Roof over a robot vacuum's left drive wheel; it carries the wheel's arm. 50,000 a year. Datum: x from the robot's centre plane, y forward from the arm's pivot, z up from the chassis seat, level with the pivot.

- Chassis screws 2.9 mm: (118, -95), (152.3, -61.5), (120, 20.5). Pegs 2 mm: (110.5, -93.3), (127.5, 18.9).
- Tyre 65 x 16 at x 117.5. Standing, its axle is at y -54.7, z -0.3; it drops 27.5 degrees and must stop there.
- Arm: barrel 31 across round the axle, x 127 to 145. Pivots: a 27.6 sleeve at x 106 to 108, upper half borne here; a steel pin 5 x 10, held beyond x 144.5.
- The robot stands on the barrel: 21 N at worst.
- Spring: 11 N forward at (134.5, -83.5, 25.7). The arm's lug, 3 thick at x 134.5, is 9 wide at 12.3 above the pivot and tapers to 7 at its tip, 33.7 above the pivot.
- Microswitch: holes 6.5 apart about (115.5, -7.4), base at z 20.5. The arm's fin works it through the roof: x 117 to 127.5, 2.4 thick, reaching 26 from the pivot, upright at full drop.
- Room: z 39.
- The right wheel's roof is the mirror image. Over that one run four wires, about x 144 and z 35, which must keep off the spring.

One ABS moulding does the work of roof, bearing and stop, so the wheel module holds together before it goes into the robot. Walls are 2 mm. The roof lies at 20.5 mm, and a drum of 34.3 mm inner radius rises over the tyre with 1.8 mm to spare.

Two ribs, 2.4 mm thick at 8 mm pitch, seat the arm's barrel and so set the standing height. At full drop the arm's lug meets the rear end of its slot in the roof.

The outer pin is pressed into an eye 4 mm thick, bored 4.96 mm. The inner sleeve runs in a half saddle of 14 mm radius, 0.2 mm clear.

The spring's hook is 3.4 mm deep and about 4 mm wide at its root. With 11 N at 5.2 mm that gives some 7 MPa, low enough for a lasting load on ABS. The hook's sides lean 3.5 degrees, so a plain tongue of the core forms the catch under its tip. A second tongue fills the saddle, which is a straight half round; there the tongue's outer face, where it shuts on the cavity, must lean 3.5 degrees. It starts flush with the wall's outside at the saddle's crown and leans outward, by 0.9 mm over the 14 mm down to the chassis seat. That lies outside the wall, so the saddle keeps its full 2 mm. One slide makes the pin's seat.

The part in build123d (millimetres):

```python
"""Left wheel housing, lying on its top: y runs forward from the robot's centre, and z down from the robot's top.
The pivot is at y 42.5 and z 47, so the brief's y is y - 42.5 here, and its z is 47 - z; x is the same."""

import math
from build123d import *

DRAFT = 0.6
SHUT_OFF = 3.5  # the lean of edges at which the mould's halves slide shut on each other
TIGHT = 0.04
BOSS_D = 6.2
CLEAR_D = 3.3
TINY_BOSS_D, TINY_PILOT_D = 4, 1.3  # for the microswitches' screws 1.6
LEAD_IN = 0.3  # at the mouths of seats and bores
PEG_D = 2
PEG_PLAY = 0.2
RADIUS = 175
ARM_X, PIVOT_Y, PIVOT_Z, ARM_DROP, ARM_SWING = 127, 42.5, 47, 27.8, 27.5  # pivot
WHEEL_STAGES = [(0.5, 12, 36), (0.5, 12, 36), (0.6, 12, 32), (0.7, 14, 36)]  # module, pinion, wheel
ARM_SPLIT = 9
ARM_W = 18.4
ARM_NOSE_R = 14.3
ARM_BARREL_R = 15.5
PIVOT_D = 5
PIVOT_EYE_R = 6
PIVOT_EYE_T = 4
LUG_R = 30.5
LUG_W = 7
LUG_T = 3
FIN_T = 2.4
HOOD = [(107.7, -47), (137.2, -47), (137.2, -29), (146.8, -29), (146.8, 50), (139.8, 57.6), (107.7, 57.6)]  # inside of the wheel housing
HOOD_T, HOOD_Z, DRUM_R, DRUM_X = 2, 26.5, 34.3, 126.8
HOOD_SCREWS, HOOD_PEGS = [(118, -52.5), (152.3, -19), (120, 63)], [(110.5, -50.8), (127.5, 61.4)]
STOP_RIB_PITCH, STOP_RIB_T = 8, 2.4  # the robot stands on them
DROP_SWITCH = (115.5, 35.1)
HOOK_Y = -41
HOOK_Z = 21.3
HOOK_T, FORK_X, FORK_YS, FORK_Z = 3.4, 143.8, (-12, 6), 14.3  # forks, which in the right wheel's mirrored housing hold wires clear of the spring
SWITCH_PITCH = 6.5
SWITCH_HOLE = 2
SIDES = (1, -1)
WHEEL_STATIONS = [sum(m * (a + b) / 2 for m, a, b in WHEEL_STAGES[:k]) for k in range(5)]
ARM_L = WHEEL_STATIONS[-1]
LUG_X = ARM_X + ARM_SPLIT - LUG_T / 2
PIVOT_X = HOOD[3][0] + HOOD_T  # the outer end of the arm's pin
SUB, KEEP = Mode.SUBTRACT, Mode.INTERSECT


def polar(r, angle, centre=(0, 0)):
    return centre[0] + r * math.cos(math.radians(angle)), centre[1] + r * math.sin(math.radians(angle))


def outline(points):
    """A sketch through points (x, y) or (x, y, corner radius)."""
    area = sum(a[0] * b[1] - b[0] * a[1] for a, b in zip(points, [*points[1:], points[0]]))
    face = Face(Wire.make_polygon([p[:2] for p in (points if area > 0 else points[::-1])]))
    for x, y, r in (p for p in points if len(p) > 2 and p[2]):
        face = face.fillet_2d(r, [face.vertices().sort_by_distance((x, y, 0))[0]])
    return face


def rect(x0, y0, x1, y1, r=0):
    return outline([(x0, y0, r), (x1, y0, r), (x1, y1, r), (x0, y1, r)])


def disc(r, at=(0, 0)):
    return Face(Wire.make_circle(r, Plane((*at, 0), x_dir=(0, -1, 0), z_dir=(0, 0, 1))))


def joined(*faces, less=(), within=None):
    """Sketches united, trimmed to another, and with others taken out."""
    with BuildSketch() as sketch:
        add(faces)
        if within:
            add(within, mode=KEEP)
        if less:
            add(less, mode=SUB)
    return sketch.faces().sort_by(SortBy.AREA)[-1]


def grown(face, by):
    return joined(Face(face.outer_wire().offset_2d(by)))


def prism(face, z0, z1, draft=DRAFT):
    """The sketch at z0, extruded to z1. It narrows on the way by the draft, and widens by a negative one."""
    way = 1 if z1 > z0 else -1
    solid = Solid.extrude(face.moved(Pos(0, 0, z0)), (0, 0, z1 - z0))
    if not draft:
        return solid
    return solid.draft([f for f in solid.faces() if abs(f.normal_at().Z) < 0.5], Plane((0, 0, z0), z_dir=(0, 0, way)), draft)


def post(d, z0, z1, draft=DRAFT, at=(0, 0)):
    """A round boss or hole of diameter d at z0."""
    plane, height = Plane((*at, z0), x_dir=(0, -1, 0), z_dir=(0, 0, z1 - z0)), abs(z1 - z0)
    return Solid.make_cone(d / 2, d / 2 - height * math.tan(math.radians(draft)), height, plane) if draft else Solid.make_cylinder(d / 2, height, plane)


def bore(d, z0, z1, at=(0, 0)):
    return post(d, z0, z1, 0, at)


def block(x0, y0, z0, x1, y1, z1):
    return prism(rect(x0, y0, x1, y1), z0, z1, 0)


def turned(profile, at=(0, 0)):
    """A profile of (r, z) or (r, z, corner radius), revolved about a vertical."""
    return Solid.revolve(outline(profile).moved(Location(Plane((*at, 0), x_dir=(0, -1, 0), z_dir=(-1, 0, 0)))), 360, Axis((*at, 0), (0, 0, 1)))


def seat(d, mouth, floor, at=(0, 0)):
    """A bore with a lead-in at its mouth."""
    r, step = d / 2, math.copysign(LEAD_IN, floor - mouth)
    return turned([(0, mouth), (r + LEAD_IN, mouth), (r, mouth + step), (r, floor), (0, floor)], at)


def side_seat(d, mouth, floor, at, out):
    """A bore along x through (y, z), and the slide that forms it, so far out."""
    return seat(d, mouth - 0.1, floor).fuse(bore(d + 2 * LEAD_IN, mouth - 0.1, mouth + out)).moved(frame((0, *at), (0, 1, 0), (1, 0, 0)))


def along_x(face, x0, x1):
    """A sketch of (y, z), extruded from x0 to x1."""
    return prism(face, x0, x1, 0).moved(Location(Plane.YZ))


def common(solid, *others):
    with BuildPart() as part:
        add(solid)
        for other in others:
            add(other, mode=KEEP)
    return part.part


def coved(hollow, radius, way=1):
    """The hollow of a tub, rounded where its floor meets its walls. The floor lies at +z, or at -z for way = -1."""
    upright = [face for face in hollow.faces() if abs(face.normal_at().Z) < 0.1]
    floor = {edge for face in hollow.faces() if way * face.normal_at().Z > 0.1 for edge in face.edges()}
    return hollow.fillet(radius, [edge for face in upright for edge in face.edges() if edge in floor])


def frame(origin, x, z):
    return Location(Plane(origin, x_dir=x, z_dir=z))


def sleeve_saddle():
    """Seat of the sleeve round the wheel's motor, half in the chassis and half in the wheel housing."""
    return along_x(disc(ARM_NOSE_R - 0.3, (PIVOT_Y, PIVOT_Z)), HOOD[0][0] - HOOD_T - 1, HOOD[0][0] + 1)


def lug_slot():
    """Where the arm's lug passes the wheel housing's roof at the ends of its swing: (rear y, front y). The rear end is its stop."""
    flank = lambda r: LUG_W / 2 + (LUG_R + 3.2 - r) / (LUG_R + 5.2 - ARM_NOSE_R)
    ends = []
    for tilt, way, z in ((ARM_DROP, -1, HOOD_Z), (ARM_DROP - ARM_SWING, 1, HOOD_Z + HOOD_T)):
        cos, sin, r = math.cos(math.radians(tilt)), math.sin(math.radians(tilt)), PIVOT_Z - z
        for _ in range(4):
            r = (PIVOT_Z - z - way * flank(r) * sin) / cos
        ends.append(PIVOT_Y - r * sin + way * flank(r) * cos)
    return ends


def pivot_bore(out):
    """The seat of the arm's pin; a slide forms it"""
    return side_seat(PIVOT_D - TIGHT, PIVOT_X, PIVOT_X - PIVOT_EYE_T - 0.4, (PIVOT_Y, PIVOT_Z), out)


def hook_sides(front):
    """Those of the spring's hook. They lean from its tip to the roof, as the steel under the tip does"""
    plan = rect(LUG_X - 1.6, HOOK_Y - 4.8, LUG_X + 1.6, HOOK_Y + 1)
    return common(prism(plan, HOOK_Z - 1.8, HOOD_Z + 3, -SHUT_OFF), block(0, -60, 0, RADIUS, front, 40)), prism(plan, HOOK_Z - 1.8, 10)


wheel = polar(ARM_L, 180 - ARM_DROP + ARM_SWING, (PIVOT_Y, PIVOT_Z))  # the axle when the robot stands on it
drum = lambda t: common(along_x(disc(DRUM_R + t, wheel), 100, 135), prism(grown(rect(HOOD[0][0] + 0.5, HOOD[0][1] + 0.5, DRUM_X - 0.5, 40), 0.5 + t), PIVOT_Z, 5))
x, y = DROP_SWITCH
rear, front = lug_slot()
with BuildPart() as housing:
    add([prism(grown(outline(HOOD), HOOD_T), PIVOT_Z, HOOD_Z), drum(HOOD_T)])
    add([*(bore(BOSS_D + 1.4, PIVOT_Z, PIVOT_Z - HOOD_T, at) for at in HOOD_SCREWS), *(bore(PEG_D + 3, PIVOT_Z, PIVOT_Z - HOOD_T, at) for at in HOOD_PEGS)])
    add(bore(SWITCH_HOLE - 0.1, HOOD_Z + 1, HOOD_Z - 3, (x - SWITCH_PITCH / 2, y)))  # locates the drop switch
    hook = outline([(HOOK_Y, HOOD_Z + 1), (HOOK_Y, HOOK_Z - 3.8, 1), (HOOK_Y - 4.8, HOOK_Z - 3.8), (HOOK_Y - 4.8, HOOK_Z - 1.8), (HOOK_Y - HOOK_T, HOOK_Z - 1.8), (HOOK_Y - HOOK_T, HOOD_Z + 1)])
    add([common(along_x(hook, LUG_X - 3, LUG_X + 3), sides) for sides in hook_sides(0)])
    add([prism(rect(FORK_X - 4.7, at - 1, FORK_X + 4.7, at + 1), HOOD_Z + 1, FORK_Z - 5.8) for at in FORK_YS])
    add(prism(rect(FORK_X - 3.2, FORK_YS[0] - 2, FORK_X + 3.2, FORK_YS[1] + 2), FORK_Z, 0, -DRAFT), mode=SUB)
    add([coved(prism(outline(HOOD), PIVOT_Z, HOOD_Z + HOOD_T), HOOD_T / 2, -1), drum(0), sleeve_saddle()], mode=SUB)
    # Two ribs that seat the arm's barrel, and the eye of the arm's pin
    ribs = [prism(rect(DRUM_X + 0.8, wheel[0] + s * STOP_RIB_PITCH / 2 - STOP_RIB_T / 2, HOOD[3][0] + 0.5, wheel[0] + s * STOP_RIB_PITCH / 2 + STOP_RIB_T / 2), HOOD_Z + 1, wheel[1] - ARM_BARREL_R + 1.5) for s in SIDES]
    barrel = post(2 * ARM_BARREL_R, ARM_SPLIT, 0, 1).fuse(post(2 * ARM_BARREL_R, ARM_SPLIT, ARM_W + 2.5)).moved(frame((ARM_X, *wheel), (0, 1, 0), (1, 0, 0)))
    eye = outline([(PIVOT_Y - PIVOT_EYE_R - 0.25, HOOD_Z + 1), (PIVOT_Y + PIVOT_EYE_R + 0.25, HOOD_Z + 1), (PIVOT_Y + PIVOT_EYE_R, PIVOT_Z), (PIVOT_Y - PIVOT_EYE_R, PIVOT_Z)])
    cheek = prism(rect(PIVOT_X - PIVOT_EYE_T, 30, PIVOT_X, 55), PIVOT_Z, PIVOT_Z + PIVOT_EYE_R)
    web = prism(rect(PIVOT_X - PIVOT_EYE_T, 30, PIVOT_X - 1, 55), PIVOT_Z, HOOD_Z, -DRAFT)
    add([*(rib - barrel for rib in ribs), common(along_x(disc(PIVOT_EYE_R, (PIVOT_Y, PIVOT_Z)), 140, 150), cheek), common(along_x(eye, 140, 150), web)])
    add(post(TINY_BOSS_D, HOOD_Z + 1, HOOD_Z + 5, at=(x + SWITCH_PITCH / 2, y)))
    add([hook_sides(HOOK_Y - HOOK_T)[0], block(LUG_X - LUG_T / 2 - 0.7, rear, HOOD_Z - 1, LUG_X + LUG_T / 2 + 0.7, front + 0.6, HOOD_Z + 3),
         block(ARM_X - 10.7, PIVOT_Y - FIN_T / 2 - 0.5, HOOD_Z - 1, ARM_X + 1.2, HOOD[-1][1] - 1.5, HOOD_Z + 3)], mode=SUB)
    add([post(TINY_PILOT_D, HOOD_Z, HOOD_Z + 6, at=(x + SWITCH_PITCH / 2, y)), *(bore(CLEAR_D, 40, 50, at) for at in HOOD_SCREWS)], mode=SUB)
    add([*(bore(PEG_D + PEG_PLAY, PIVOT_Z - HOOD_T - 1, 50, at) for at in HOOD_PEGS), pivot_bore(1)], mode=SUB)

result = housing.part
```
